Below the flat faces of a bench vise, a pair of these parts grips pipe and bar of 15 to 65 mm diameter lying level across the vise, and keeps it from turning or dropping under up to 14 kN. Each sits in a pocket 30.5 mm wide, 48.5 mm high and 18 mm deep, measured from the gripping plane, with corners of 3.25 mm radius and one central M5 hole in its floor, threaded 9 mm deep. It must stay behind the gripping plane so that the flat faces can meet, and it works among filings and oil; the yearly need is 8,000.

One shape has to centre every size from 15 to 65 mm, so I cut a shallow vee, 30 mm high and 4.5 mm deep. Its flanks are five steps, each 3 mm high and 0.9 mm deep. Their square edges are the teeth: a 15 mm bar lands on the innermost pair, 3 mm from the centre, and a 65 mm pipe on the pair at 9 mm.

The steps run straight across, so they are plain milling in flat bar. The steel is C45, hardened to about 48 HRC to bite into pipe and blackened against damp.

At 30 x 48 mm the block has 0.5 mm of play in its pocket, whose walls carry the sideways load. It is 17.7 mm thick and so stays 0.3 mm behind the gripping plane. The screw's head sinks 3.7 mm below the floor of the vee, clear of the pipe, with 4.5 mm of steel under it.

The part in CadQuery (millimetres):

```python
"""Pipe jaw. A vee of stepped teeth; its back lies at z = 0."""

import cadquery as cq

PIPE_W, PIPE_T, PIPE_R = 30, 17.7, 3
PIPE_H = 48
PIPE_TEETH, PIPE_TOOTH, PIPE_STEP = 5, 3, 0.9  # on each flank of the vee
PIPE_UNDER_HEAD = 4.5
SCREW_HOLES = {5: (5.5, 9.5), 6: (6.6, 11)}  # clearance and counterbore for ISO 4762
QUENCH_R = 0.5  # in the corners of hardened pieces


def counterbore(size, depth):
    """The hole for a socket screw in a hardened piece, below z = 0."""
    hole, sink = SCREW_HOLES[size]
    return (
        cq.Workplane("XY")
        .circle(sink / 2)
        .extrude(-depth)
        .faces("<Z")
        .edges()
        .fillet(QUENCH_R)
        .faces("<Z")
        .workplane()
        .circle(hole / 2)
        .extrude(depth)
    )


jaw = (
    cq.Workplane("XY")
    .box(PIPE_W, PIPE_H, PIPE_T, centered=(True, True, False))
    .edges("|Z")
    .fillet(PIPE_R)
)
for k in range(PIPE_TEETH):
    depth = (k + 1) * PIPE_STEP
    step = (
        cq.Workplane("XY", origin=(0, 0, PIPE_T - depth))
        .rect(PIPE_W, 2 * (PIPE_TEETH - k) * PIPE_TOOTH)
        .extrude(depth)
    )
    jaw = jaw.cut(step)
jaw = jaw.cut(counterbore(5, PIPE_T - PIPE_UNDER_HEAD).translate((0, 0, PIPE_T)))

result = jaw
```
